This column carries a sampler's needle lift. Heights are from its foot, depths from its back, y from the middle.

- Below, a plate: M4 screws at depths 4.5 and 20.5, y ±36; 3 mm dowels at depth 4, y ±20.
- In front, at depth 7: a 12 mm rail, 245 mm long, ten M3 at 25 mm pitch from height 76.
- Two screw supports, 50 × 16 mm, on exactly the rail's plane: M4 at y ±20, heights 52 and 324.
- Optical forks at depth 8: M3 at y 19.5 and 27.5, heights 160 and 251.
- End stops at depth 8: M4 at y -18.5, heights 146 and 283.
- Tower cover behind: M4 at y ±23, heights 89 and 299.

The needle, 175 mm ahead of the back, pushes up with 50 N; the carriage goes up to 259 mm high. Keep within y ±41, as the tower is slid on from the front and its lugs, 83 mm apart, pass the column, and 370 mm of height; the carriage needs y ±24 free. 150 a year.

The needle's 50 N at 175 mm bends the column with at most 8.75 N m, taken here up to the carriage's highest place. A flat 8 mm plate would let the needle rise about 1.7 mm. A channel 80 × 25 × 8 mm has nearly twelve times the stiffness and keeps that to about 0.15 mm. Its ribs stand outside the carriage and give the foot depth for its front screws.

So it is sawn from 6061 aluminium channel, 336 mm long, and only the working faces are milled. The rail's seat, 12.06 mm wide, and two 60 × 18 mm pads for the supports are cut 1 mm into the web in one set-up. They share a plane, so bow in the bought channel cannot set the screw against the rail.

At the foot, four M4 threads take the tilt. The front pair carries about 200 N each. Two dowel holes fix the position. The other threads go straight through the 8 mm web.

CAD program (build123d, mm):

```python
"""Spine. Stands on z = 0, its back on x = 0."""

from build123d import *

UP = (0, 0, 1)
DOWN = (0, 0, -1)
FORE = (1, 0, 0)
AFT = (-1, 0, 0)
HANGS = (Align.CENTER, Align.CENTER, Align.MAX)
FROM_X = (Align.MIN, Align.CENTER)


def grid(xs, ys):
    return [(x, y) for x in xs for y in ys]


def both(value):
    return -value, value


PORT = 6.35  # 1/4-28 UNF flat-bottom fluid port
PITCH = {3: 0.5, 4: 0.7, 5: 0.8, 6: 1, PORT: 0.907}
CORE = {3: 2.5, 4: 3.3, 5: 4.2, 6: 5, PORT: 5.5}
tight = 0.02  # bores for pressed pins and bearings are this much under size
plate_t, plate_z = 8, 116  # drive plate and its top face
fork_holes = grid((-7,), both(4))
lift_down = 83
lift_up = 6
arm_z = 369
spine_w, spine_depth, spine_t, spine_top, seat_depth = 80, 25, 8, 452, 1  # channel
spine_h = spine_top - plate_z
rib_y = spine_w / 2 - spine_t / 2
spine_feet = grid((4.5, spine_depth - 4.5), both(rib_y))  # from the spine's back, y
spine_dowels = grid((spine_t / 2,), both(20))
spine_thread, dowel_d, dowel_l = 12, 3, 16
back_screws = grid(both(23), (205, 415))  # y, z
rail_w = 12
rail_pitch = 25
rail_holes = 10
rail_end = 10
rail_z = 182
rail_zs = [rail_z + rail_end + k * rail_pitch for k in range(rail_holes)]
carriage_w = 38
carriage_h = 40
support_w = 50
support_t = 16
support_bolt = 20
support_zs = 160, 432
pad_w, pad_h, pad_r = support_w + 10, support_t + 2, 5.2  # the supports stand on the same milled plane as the rail
limit_d = 8
limit_y = -18.5
limit_zs = arm_z - lift_down - (carriage_h + limit_d) / 2, arm_z + lift_up + (carriage_h + limit_d) / 2
blade_t = 4
blade_in = carriage_w / 2
flag_t, flag_h = 1, 10
flag_y = blade_in + blade_t + flag_t / 2
lift_fork_zs = arm_z - lift_down + 2 - flag_h / 2, arm_z + flag_h / 2


def facing(x, y, z, way=UP, across=None):
    """A place whose z points along way."""
    return Location(Plane((x, y, z), x_dir=across, z_dir=way))


def level(points, z, way=UP, x=0):
    return [facing(x + px, py, z, way) for px, py in points]


def upright(points, x, way):
    return [facing(x, y, z, way) for y, z in points]


def drill(places, d, depth):
    with Locations(*places):
        Cylinder(d / 2, depth, align=HANGS, mode=Mode.SUBTRACT)


def tap(places, m, depth):
    """A blind thread, drilled three pitches deeper."""
    drill(places, m, depth)
    drill(places, CORE[m], depth + 3 * PITCH[m])


lift_fork_holes = [(flag_y + across, z + along) for z in lift_fork_zs for along, across in fork_holes]  # y, z
support_bolts = grid(both(support_bolt), [z + support_t / 2 for z in support_zs])
spine_m3 = lift_fork_holes + grid((0,), rail_zs)
spine_m4 = support_bolts + back_screws + grid((limit_y,), limit_zs)
seat_w, dowel_depth = rail_w + 0.06, dowel_l - plate_t + 2


def support_pads():
    with BuildSketch(Plane.YZ.offset(spine_t)) as pads:
        with Locations(*grid((0,), [z + support_t / 2 - plate_z for z in support_zs])):
            RectangleRounded(pad_w, pad_h, pad_r)
    return pads.sketch


pads = support_pads()
with BuildPart() as spine:
    with BuildSketch():
        Rectangle(spine_depth, spine_w, align=FROM_X)
        with Locations((spine_t, 0)):
            Rectangle(spine_depth, spine_w - 2 * spine_t, align=FROM_X, mode=Mode.SUBTRACT)
        with Locations((spine_t - seat_depth, 0)):  # seat of the MGN12 rail
            Rectangle(spine_t, seat_w, align=FROM_X, mode=Mode.SUBTRACT)
    extrude(amount=spine_h)
    extrude(pads, amount=seat_depth, dir=AFT, mode=Mode.SUBTRACT)
    for m, points in ((3, spine_m3), (4, spine_m4)):
        drill(upright([(y, z - plate_z) for y, z in points], spine_t, FORE), m, spine_t)
    tap(level(spine_feet, 0, DOWN), 4, spine_thread)
    drill(level(spine_dowels, 0, DOWN), dowel_d - tight, dowel_depth)

result = spine.part
```
